A battery cell lies across the chassis of a floor robot and must not rattle or lift when the robot bumps into things or is turned over. We need the piece that holds it down, 100,000 a year.

Take the cell's axis as datum, with z up and y across the cell. The cell is 18.4 mm in diameter and 68 mm long, and weighs about 40 g. A foam pad beneath pushes it upward. Two chassis bosses with 2.2 mm pilot holes end at the axis's height, at y ±13.6, level with the cell's middle. Four thin wires, 5.3 mm wide side by side, cross over the top of the cell along its length and must stay together there. A fixed deck lies 28.6 mm above the axis. The cell's sleeve must not be pinched or cut.

An ABS arch does this job at the price of about a gram of plastic, and it can't cut the cell's sleeve or short it as a metal band might.

The strap is 14 mm wide and 1.5 mm thick. Its inside is 18.8 mm across but set 0.2 mm low, so it meets the cell along the top and leaves 0.2 mm at the sides. The foam pad then takes up the scatter in the cell's diameter, and the screws clamp plastic against plastic without squeezing the cell. The feet are 2 mm thick and sit on the bosses at the axis's height, with 2.8 mm screw holes.

The wires need a guide at just this place, so two fingers stand on the arch, 8 mm apart between centres. That leaves 6.8 mm for the 5.3 mm of wires. They rise to 16.8 mm, about 6 mm above the arch and well under the deck. The arch is open below and everything else points up, so a plain two-part mould forms it.

The part in OpenSCAD (millimetres):

```openscad
// Cell strap. Its origin lies on the cell's axis.

$fn = 96;

DRAFT = 0.7;
SHUT_OFF = 3;  // degrees, on edges along which the mould's halves shut on each other
WALL = 2;  // the feet
THIN = 1.5;  // the arch
PLAY = 0.2;  // between the arch and the cell, at each side
CLEAR_D = 2.8;
CELL_D = 18.4;
CELL_Z = 20.2;
STRAP_W = 14;
STRAP_SCREW_Y = 13.6;
COMB_Z = 37;
FAR = 300;  // beyond the whole body
eps = 0.01;

r = CELL_D / 2;
arch = CELL_D + 2 * PLAY;

// A drafted rib that has its size at z0 and narrows toward z1.
module block(size, z0, z1, draft = DRAFT) {
    inset = 2 * (z1 - z0) * tan(draft);
    translate([0, 0, z0])
        linear_extrude(height = z1 - z0, scale = [1 - inset / size[0], 1 - inset / size[1]])
            square(size, center = true);
}

// A drafted plate on z = 0 with round corners.
module plate(size, height, corner, draft = DRAFT) {
    hull()
        for (x = [-1, 1], y = [-1, 1])
            translate([x * (size[0] / 2 - corner), y * (size[1] / 2 - corner), 0])
                cylinder(h = height, r1 = corner, r2 = corner - height * tan(draft));
}

module along_x(y, z, d, x0, x1) {
    translate([x0, y, z])
        rotate([0, 90, 0])
            cylinder(h = x1 - x0, d = d);
}

difference() {
    union() {
        intersection() {
            along_x(0, -PLAY, arch + 2 * THIN, -STRAP_W, STRAP_W);
            block([STRAP_W, FAR], 0, 2 * r, SHUT_OFF);
        }
        plate([STRAP_W, 2 * STRAP_SCREW_Y + 6], WALL, 2, SHUT_OFF);
        // two fingers guide the leads that cross the body
        for (s = [1, -1])
            translate([0, s * 4, 0])
                block([4, 1.2], r - 1, COMB_Z - CELL_Z);
    }
    along_x(0, -PLAY, arch, -STRAP_W, STRAP_W);
    for (s = [1, -1])
        translate([0, s * STRAP_SCREW_Y, -eps])
            cylinder(h = WALL + 2 * eps, d = CLEAR_D);
}
```
